A motor stands on a tank's lid and its pump hangs below in oil. Your part joins the two and keeps their axes in line; the coupling forgives only 0.12 mm.

Heights are from the lid's underside.

- Lid: 3 mm thick with a 0.5 mm gasket on top; hole 54.5 mm.
- Motor: spigot 50 mm across and 2.5 long, pointing down from the gasket's top; four M5 screws from below on a 65 circle at 45 degrees, with 9 mm washers.
- Coupling: 18 mm across, turns inside, down to -26.5.
- Pump: top face at -30 with a recess 36 mm across and 3 deep; two M5 screws from below on a 45 circle, at 80 and 260 degrees, reaching 7.2 mm in.

The pump weighs about 2 kg and takes 0.31 N m. Oil stands at -17. 1,500 a year.

Everything that matters here is round and on one axis, so I turn it from 6061-T6 bar and then drill it.

At the top a collar, 54 mm across, passes through the lid and takes the motor's spigot in a 50 mm seat. It rises 3.2 mm, 0.3 less than lid and gasket, so the screws clamp the lid and not the collar. The spigot still engages by 2.2 mm. At the bottom a register of 35.96 mm enters the pump's recess with 0.04 mm of play, well inside what the coupling forgives.

The flange is 80 mm across and 7 thick. The body below is 55 mm, which leaves 0.5 mm beside the washers of the motor screws. Its 30 mm bore gives the coupling 6 mm all round, and the wall has room for two M5 threads, 11 mm deep.

An 8 mm hole in the side, below the oil level, lets oil in and out of the coupling's space.

The part in FreeCAD (millimetres):

```python
"""Pump carrier. Here z = 0 is the pump's top face, 30 mm below the lid's underside; z points up."""

from math import cos, radians, sin
import FreeCAD as App
import Part
from FreeCAD import Vector

M5 = (5, 0.8)
M5_CLEAR = 5.5
SPIGOT_D = 50
B14_D = 80
B14_CIRCLE = 65
B14_HOLES = [(B14_CIRCLE / 2 * cos(a), B14_CIRCLE / 2 * sin(a)) for a in map(radians, (45, 135, 225, 315))]
CARRIER_H, CARRIER_D, CARRIER_FLANGE_T, CARRIER_BORE, CARRIER_WINDOW, CARRIER_WINDOW_Z = 30, 55, 7, 30, 8, 8
COLLAR_D, COLLAR_H, SPIGOT_SEAT_H, REGISTER_D, REGISTER_H, REGISTER_PLAY = 54, 3.2, 3.5, 36, 2.5, 0.04
MOUNT_SCREWS = [(22.5 * cos(a), 22.5 * sin(a)) for a in map(radians, (80, 260))]
MOUNT_TAP = 11


def rod(d, z0, z1, x=0, y=0):
    return Part.makeCylinder(d / 2, z1 - z0, Vector(x, y, z0))


def tap_drill(thread):
    return round((thread[0] - thread[1]) * 20) / 20


def tapped(thread, depth, x, y):
    """A blind tapped hole, drilled 1.5 pitches deeper than its thread."""
    thread_hole = rod(thread[0], 0, depth, x, y)
    drill_hole = rod(tap_drill(thread), 0, depth + 1.5 * thread[1], x, y)
    return thread_hole.fuse(drill_hole)


flange, top = CARRIER_H - CARRIER_FLANGE_T, CARRIER_H + COLLAR_H
carrier = rod(REGISTER_D - REGISTER_PLAY, -REGISTER_H, 0).multiFuse([
    rod(CARRIER_D, 0, flange),
    rod(B14_D, flange, CARRIER_H),
    rod(COLLAR_D, CARRIER_H, top),
]).removeSplitter()
carrier = carrier.cut(rod(SPIGOT_D, top - SPIGOT_SEAT_H, top))
carrier = carrier.cut(rod(CARRIER_BORE, -REGISTER_H, top))
for x, y in B14_HOLES:
    carrier = carrier.cut(rod(M5_CLEAR, flange, CARRIER_H, x, y))
for x, y in MOUNT_SCREWS:
    carrier = carrier.cut(tapped(M5, MOUNT_TAP, x, y))
window = Part.makeCylinder(CARRIER_WINDOW / 2, CARRIER_D / 2, Vector(0, 0, CARRIER_WINDOW_Z), Vector(1, 0, 0))
carrier = carrier.cut(window)

result = carrier.removeSplitter()
Part.show(result)
```
